- Turns a robot arm on its base bearing and takes the torque from a servo below.
- Datum: the bearing's upper face, z = 0, on the axis.
- Bearing 6808: bore 40, 7 wide, below z = 0. Only its inner ring (up to diameter 43) may be touched.
- A retainer, diameter 43 with a 24.3 mm hole, clamps that ring from below; M3 threads at radius 16.5, at 45°.
- Arm bracket: sits on top, same four holes, with a 19 mm centre opening.
- Fixed parts around: bore 49.5 up to z = 3.9; bore 25 below z = −13.
- Servo disc: diameter 20, face at z = −12.4, four M2 threads on a 14 mm circle, free to slide axially. Reached from above.
- Loads: 3.4 N m torque, 3.3 N m tilt.
- One per robot, 1,000 robots yearly.

Everything here is concentric, and the bearing seat needs a press fit, so it is turned from 6061-T6 and not anodised.

The top is 46 mm across and rises to z = 5.8, which carries the bracket 1.9 mm over the fixed parts. A 43 mm step, 0.5 mm high, bears on the inner ring alone. The seat is 40.01 mm in diameter and ends 0.2 mm short of the ring's lower face, so the retainer clamps the ring and not the seat.

A 24 mm hub reaches down to the servo disc and centres it in a 20.03 mm pilot, 1.5 mm deep. A 19 mm bore from above leaves a 3 mm web, where four M2 screws hold the disc. At 1 kN each and a friction of 0.15, they hold 4 × 1 × 0.15 × 7 = 4.2 N m, above the servo's 3.4.

Four 3.4 mm holes let one set of screws clamp bracket, turntable and retainer.

The part in build123d (millimetres):

```python
"""Turntable. Here z = 0 is its top face, 5.8 above the bearing's upper face."""

import math
from build123d import *

Z = Vector(0, 0, 1)
DOWN = (Align.CENTER, Align.CENTER, Align.MAX)
CUT = Mode.SUBTRACT
SHEET = 1.9
M2_HOLE = 2.4
M3_HOLE = 3.4
BOX_TOP = 88.1
DECK_POST_L = 30
DECK_TOP = BOX_TOP + DECK_POST_L + SHEET
ARM_POST_L = 45
POST_HEAD_L = 15
WING_H = ARM_POST_L + POST_HEAD_L
ARM_DECK_TOP = DECK_TOP + WING_H + SHEET
BEARING_BORE = 40
BEARING_W = 7
INNER_SHOULDER = 43
HOUSING_TOP = 12
LEAD_IN = 0.5
HOUSING_LIP = 2
BEARING_TOP = HOUSING_TOP - HOUSING_LIP
FOOT_BOSS = (38, 7.5)
TURNTABLE_D, TURNTABLE_H, TURNTABLE_STEP, TURNTABLE_BORE, TURNTABLE_SCREW_R = 46, HOUSING_LIP + 3.8, 0.5, 19, 16.5
BEARING_SEAT, TURNTABLE_SEAT_END = BEARING_BORE + 0.01, TURNTABLE_H + BEARING_W - 0.2  # k5
TURNTABLE_HUB, TURNTABLE_WEB, DISC_PILOT, DISC_PILOT_L, WEB_HOLE = 24, 3, 20.03, 1.5, 6.8
TURNTABLE_TOP, SERVO_PLATE_Z = ARM_DECK_TOP + BEARING_TOP + TURNTABLE_H, ARM_DECK_TOP - FOOT_BOSS[1] - SHEET
SERVO_HALF = 19.1
DISC_FACE = 26.1
DISC_SCREW_R = 7
BASE_DISC_FACE = SERVO_PLATE_Z - SERVO_HALF + DISC_FACE
DISC_HOLES = [(DISC_SCREW_R, 0), (0, DISC_SCREW_R), (-DISC_SCREW_R, 0), (0, -DISC_SCREW_R)]


def polar(radius, degrees):
    return radius * math.cos(math.radians(degrees)), radius * math.sin(math.radians(degrees))


def turntable_screws():
    return [polar(TURNTABLE_SCREW_R, a) for a in (45, 135, 225, 315)]


def rims_at(part, *circles):
    """The round edges on the axis that have these (diameter, z)."""
    return [e for e in part.edges().filter_by(GeomType.CIRCLE) if any(abs(e.radius - d / 2) + (e.arc_center - z * Z).length < 0.001 for d, z in circles)]


DISC_DEPTH = TURNTABLE_TOP - BASE_DISC_FACE
TURNTABLE_L = DISC_DEPTH + DISC_PILOT_L

with BuildPart() as table:
    Cylinder(TURNTABLE_D / 2, TURNTABLE_H - TURNTABLE_STEP, align=DOWN)
    Cylinder(INNER_SHOULDER / 2, TURNTABLE_H, align=DOWN)  # bears on the inner ring alone
    Cylinder(BEARING_SEAT / 2, TURNTABLE_SEAT_END, align=DOWN)
    Cylinder(TURNTABLE_HUB / 2, TURNTABLE_L, align=DOWN)
    Cylinder(TURNTABLE_BORE / 2, DISC_DEPTH - TURNTABLE_WEB, align=DOWN, mode=CUT)
    with Locations((0, 0, -DISC_DEPTH)):  # pilot of the 20 mm servo disc
        Cylinder(DISC_PILOT / 2, DISC_PILOT_L, align=DOWN, mode=CUT)
    Hole(WEB_HOLE / 2)
    chamfer(rims_at(table, (TURNTABLE_D, 0), (TURNTABLE_BORE, 0), (BEARING_SEAT, -TURNTABLE_SEAT_END), (TURNTABLE_HUB, -TURNTABLE_L), (DISC_PILOT, -TURNTABLE_L)), LEAD_IN)
    with Locations(*turntable_screws()):
        Hole(M3_HOLE / 2)
    with Locations(*DISC_HOLES):
        Hole(M2_HOLE / 2)

result = table.part
```
